A drone's leg meets its skid in a bracket made of two identical halves, split in the plane that holds both axes. This is one half; its twin is turned half a turn about the leg.

- Datum: the point where the two axes cross at right angles.
- Skid: tube, 10 mm outside, running straight through. Foam sleeves start 20 mm either side of the datum and hold the skid's axis 10 mm above the ground.
- Leg: tube, 16 mm outside and 14 mm inside, with its end square and 11 mm from the datum. It leans 17 degrees from vertical.
- A hard landing brings 60 N up through the skid. Neither tube may turn or pull out.
- Field repair with hand tools. 12,000 halves a year.

One shape serves both sides, so a single mould without slides covers all 12,000. The material is PA6-GF30, parted at the face that meets the twin.

The half is 38 mm long, which keeps it 1 mm clear of each sleeve. The walls are about 1.5 mm round both tubes, and the underside stays some 3 mm off the ground. The leg's end stands on a shoulder, so landing load goes straight into the nylon and not through friction.

Two M2.5 screws through ears, 24 mm apart, pinch the leg. Alone they would leave the skid poorly held, so a third passes between the tubes, 7.5 mm from the datum. The skid's seat is 9.9 mm for a 10 mm tube, so the halves bear there first. A hexagonal pocket takes that screw's head in one half and its nut in the other.

The halves are shaped to lie 0.2 mm apart. The ears, 4.5 mm thick with 2 mm root fillets, close that gap and then bear on each other, which limits their bending.

CAD program (CadQuery, mm):

```python
"""Tee half. The skid lies along x, the leg along z, and this half on the +y side of both."""

import math

import cadquery as cq

TUBE_D, TUBE_BORE = 16, 14  # the leg's outside and bore
ROD_D = 10
LEAD_IN = 0.4
DRAFT = 1
BOLT_HOLE = 2.7
BUTTON_H = 1.4
NUT_AF = 5
TEE_L, TEE_CROSS_D, TEE_D, TEE_H, TEE_BALL_AT, TEE_BLEND = 38, 13, 19, 24, 2.7, 1
TEE_GAP = 0.2  # between the halves; the ears close it and bear on each other before they are overstrained
TEE_GRIP = 0.1  # the skid's seat is this much small, so that the halves bear there first
TEE_FLOOR = 11  # the shoulder that the leg stands on
TEE_EAR_SPAN, TEE_EAR_H, TEE_EAR_T, TEE_EAR_R, TEE_EAR_BLEND, PINCH_PITCH = 30, 7, 4.5, 1.5, 2, 24  # the ears' thickness and root blend
SKID_BOLT_AT, SKID_BOSS_D = 7.5, 5.4  # the middle screw passes between the two tubes, and draws the halves onto the skid
NUT_TRAP_AF, NUT_TRAP_DEPTH = NUT_AF + 0.2, BUTTON_H  # takes that screw's head in one half and its nut in the other
TEE_EARS_T = 2 * TEE_EAR_T + TEE_GAP
NUT_TRAP_Y = TEE_D / 2 - NUT_TRAP_DEPTH
PINCH_AT = TEE_H - TEE_EAR_H / 2

split_plane = cq.Plane(origin=(0, TEE_GAP / 2, 0), xDir=(-1, 0, 0), normal=(0, 1, 0))

cross = cq.Workplane("XY").cylinder(TEE_L, TEE_CROSS_D / 2).rotate((0, 0, 0), (0, 1, 0), 90)
tee = (
    cq.Workplane("XZ")
    .moveTo(0, TEE_BALL_AT - TEE_D / 2)
    .radiusArc((TEE_D / 2, TEE_BALL_AT), -TEE_D / 2)
    .lineTo(TEE_D / 2, TEE_H)
    .lineTo(0, TEE_H)
    .close()
    .revolve(360, (0, 0, 0), (0, 1, 0))
    .union(cross)
)
# the seam between the cross tube and the leg is the only curve that is neither straight nor round
tee = tee.edges("not(%LINE or %CIRCLE)").fillet(TEE_BLEND)

ears = (
    cq.Workplane("XY")
    .box(TEE_EAR_SPAN, TEE_EARS_T, TEE_EAR_H)
    .edges("|Y and <Z")
    .fillet(TEE_EAR_R)
    .translate((0, 0, PINCH_AT))
)
ear_roots = cq.selectors.BoxSelector(
    (-TEE_D / 2, -TEE_D / 2, TEE_H - TEE_EAR_H - 1),
    (TEE_D / 2, TEE_D / 2, TEE_H - LEAD_IN),
)
tee = tee.union(ears).edges(ear_roots).fillet(TEE_EAR_BLEND)

r, way = TUBE_D / 2, TUBE_BORE / 2 - LEAD_IN
leg_seat = (
    cq.Workplane("XZ")
    .polyline([(0, 0), (ROD_D / 2 - 1, 0), (way, TEE_FLOOR), (r, TEE_FLOOR), (r, TEE_H - LEAD_IN), (r + LEAD_IN, TEE_H), (0, TEE_H)])
    .close()
    .revolve(360, (0, 0, 0), (0, 1, 0))
)
boss = (
    cq.Workplane(split_plane)
    .moveTo(0, SKID_BOLT_AT)
    .circle(SKID_BOSS_D / 2)
    .extrude(TUBE_BORE / 2, taper=-DRAFT)
)
tee = tee.cut(leg_seat).union(boss)

x, r = TEE_L / 2, (ROD_D - TEE_GRIP) / 2
skid_seat = (
    cq.Workplane("XY")
    .polyline([(-x, 0), (x, 0), (x, r + LEAD_IN), (x - LEAD_IN, r), (LEAD_IN - x, r), (-x, r + LEAD_IN)])
    .close()
    .revolve(360, (0, 0, 0), (1, 0, 0))
)
tee = tee.cut(skid_seat)

# keeps one half, and drafts its end faces
half = cq.Workplane(split_plane).rect(TEE_L, 2 * TEE_H).extrude(TEE_D, taper=DRAFT)
tee = tee.intersect(half)

bolts = (
    cq.Workplane(split_plane)
    .pushPoints([(-PINCH_PITCH / 2, PINCH_AT), (PINCH_PITCH / 2, PINCH_AT), (0, SKID_BOLT_AT)])
    .circle(BOLT_HOLE / 2)
    .extrude(TEE_D)
)
nut_trap = (
    cq.Workplane(split_plane)
    .workplane(offset=NUT_TRAP_Y - TEE_GAP / 2)
    .moveTo(0, SKID_BOLT_AT)
    .polygon(6, NUT_TRAP_AF / math.cos(math.pi / 6))
    .extrude(NUT_TRAP_DEPTH)
)
tee = tee.cut(bolts).cut(nut_trap)

result = tee
```
